This is the upper half of a robot's wheel carriage, which must turn very freely about a vertical axis under 1.9 N. From the crossing of that axis with the axle (x along the axle, z up), the fixed ABS bearing runs from z 11.5 to 20, its bore tapering from 5.18 to 5.0 mm, over a steel washer 5.3 x 10 x 1 whose underside is at z 10.5; a 2.8 mm drive shaft comes down through the middle to a pinion 8.8 mm across at z 4.1 to 8.7, beside a crown gear 14.9 mm across that reaches x 5.8, with a 5 mm hub that runs on to x 8.3, and the wheels start at x ±8.3. The lower half meets it at z 0, with screw sockets 4.8 mm across and 1 mm deep at y ±14.8, each over a 1.4 mm seat for a 2.2 x 6.5 mm tapping screw; between the halves a 5 mm axle bearer rocks 1.5° each way on 2 mm trunnions reaching y ±9.3, hair and dust are about, and 200,000 are needed a year.

Free turning comes first, so I choose acetal, which slides well on ABS and steel, and keep every rubbing radius small. The sleeve is 4.8 mm at its tip and 5.0 mm at its root; it has the bearing's own taper, so 0.2 mm of play holds along its whole length. A raised ring, 6.8 mm across, bears on the washer at about 3 mm radius. At friction 0.2 that costs 1.9 x 0.2 x 3 = 1.1 mN m.

The sleeve's bore is 2.9 mm at its lower end for the shaft. Below hangs a box of 16.2 x 19 mm with 1.4 mm walls, which just fits between the wheels and closes over both gears.

Half holes in its lower edge seat the trunnions. The seats are 2.2 mm across, and the load lifts the trunnions to the top of them, so I cut them 0.1 mm below the axle's height; that keeps the loaded bearer level with the axle. The half hole round the bearer is 5.4 mm, and its edge stops the rocking at 1.5° one way, as the lower half's does the other way. With seats centred on the axle the bearer would ride up 0.1 mm, and stop at 0.8° one way and 2.2° the other. The half hole on the gear's side is 6 mm, to keep off the gear's hub: at 1.5° the hub rises 0.21 mm, and the axle's play in its bearer can lift it by another 0.16 mm, which leaves 0.13 mm. At 5.6 mm the hub would touch. I ask the lower half's designer for 6.4 mm there, as the hub sinks further when the wheel beside it hangs free. The other wheel then holds the bearer's end against its stop and tips the trunnions down 0.1 mm, on to lower seats of 2.2 mm centred on the axle; the bearer leans 2.2°, and with the axle's play the hub sinks 0.1 + 0.31 + 0.16 = 0.57 mm. Two ribs carry the screw bosses, which plug 1 mm into the lower half.

The part in CadQuery (millimetres):

```python
"""Swivel housing. Upper half of the swivel. It turns freely: a long, slim sleeve, and a small ring that slides on the steel thrust washer.
Heights here are from the floor: the brief's z 0, the axle, is at AXLE_Z = 13.5"""

import math
import cadquery as cq

THIN = 1.4  # inner mouldings
FINE_DRAFT = 0.6  # ribs, bosses and bores
PLAY = 0.2  # between mouldings
LEAD = 0.3  # lead-in chamfers
PILOT = 1.75
BOSS = 4.6
JOURNAL_D = 2.8
GEAR_HUB = 5
GEAR_SEAT_Z = 33.7
AXLE_Z = 13.5
ROCK = 1.5
TRUNNION_D = 2
CARRIER, CARRIER_TOP, CARRIER_SCREW_Y, CARRIER_RIB = (16.2, 19), 23.8, 14.8, 2.8
SLEEVE_D, SLEEVE_TOP, THRUST_RING, THRUST_Z = 4.8, GEAR_SEAT_Z - PLAY, 6.8, 24
SIDES = (1, -1)


def level(z):
    return cq.Workplane("XY", origin=(0, 0, z))


def lean(height, angle=FINE_DRAFT):
    return abs(height) * math.tan(math.radians(angle))


def rounded_block(width, length, radius, top):
    """A drafted block with rounded corners, from the axle's height up."""
    outline = cq.Sketch().rect(width, length).vertices().fillet(radius)
    return level(AXLE_Z).placeSketch(outline).extrude(top - AXLE_Z, taper=FINE_DRAFT)


def post(d, root, tip):
    """A drafted boss or cored hole between two heights, d across at its tip."""
    cone = cq.Solid.makeCone(
        d / 2 + lean(tip - root),
        d / 2,
        abs(tip - root),
        cq.Vector(0, 0, root),
        cq.Vector(0, 0, tip - root),
    )
    return cq.Workplane(obj=cone)


def disc(d, z0, z1):
    return level(z0).circle(d / 2).extrude(z1 - z0)


def lead_in(d, mouth, lead):
    cone = cq.Solid.makeCone(d / 2 + lead, d / 2 - lead, 2 * lead, cq.Vector(0, 0, mouth))
    return cq.Workplane(obj=cone)


def pilot(d, mouth, end):
    """A drafted hole with a lead-in, d across at half its depth."""
    return post(d - lean(end - mouth), mouth, end).union(lead_in(d, mouth, LEAD))


def rocker_seats(body):
    """The upper halves of the trunnions' seats, of the hole that ends the rocking, and of a wider one for the crown gear's hub."""
    stop = GEAR_HUB + 2 * lean(CARRIER[0] / 2, ROCK)
    # the load holds the trunnions against the top of their seats
    trunnions = (
        cq.Workplane("XZ", origin=(0, 0, AXLE_Z - PLAY / 2))
        .circle((TRUNNION_D + PLAY) / 2)
        .extrude(CARRIER[1] / 2, both=True)
    )
    body = body.cut(trunnions)
    for side, d in zip(SIDES, (GEAR_HUB + 1, stop)):  # the hub rocks, and also has the axle's play
        hole = cq.Workplane("YZ", origin=(0, 0, AXLE_Z)).circle(d / 2).extrude(side * CARRIER[0])
        body = body.cut(hole)
    return body


housing = rounded_block(*CARRIER, 2, CARRIER_TOP).cut(
    rounded_block(*(size - 2 * THIN for size in CARRIER), 0.8, CARRIER_TOP - THIN)
)

ribs = (
    level(AXLE_Z)
    .rarray(1, CARRIER[1] / 2 + CARRIER_SCREW_Y - 1, 1, 2)
    .rect(CARRIER_RIB, CARRIER_SCREW_Y - CARRIER[1] / 2)
    .extrude(6.5, taper=FINE_DRAFT)
)
housing = housing.union(ribs)

boss = post(BOSS, AXLE_Z, AXLE_Z + 7).union(disc(BOSS, AXLE_Z - 1, AXLE_Z))
screw_hole = pilot(PILOT, AXLE_Z - 1, AXLE_Z + 5.8)
for side in SIDES:
    place = (0, side * CARRIER_SCREW_Y, 0)
    housing = housing.union(boss.translate(place)).cut(screw_hole.translate(place))

sleeve = post(SLEEVE_D, THRUST_Z, SLEEVE_TOP - 0.1).faces(">Z").edges().chamfer(LEAD)
housing = housing.union(disc(THRUST_RING, CARRIER_TOP, THRUST_Z)).union(sleeve)

housing = housing.cut(post(JOURNAL_D + 0.1, SLEEVE_TOP, CARRIER_TOP - THIN))
housing = housing.cut(lead_in(JOURNAL_D + 0.1, CARRIER_TOP - THIN, LEAD))

result = rocker_seats(housing)
```
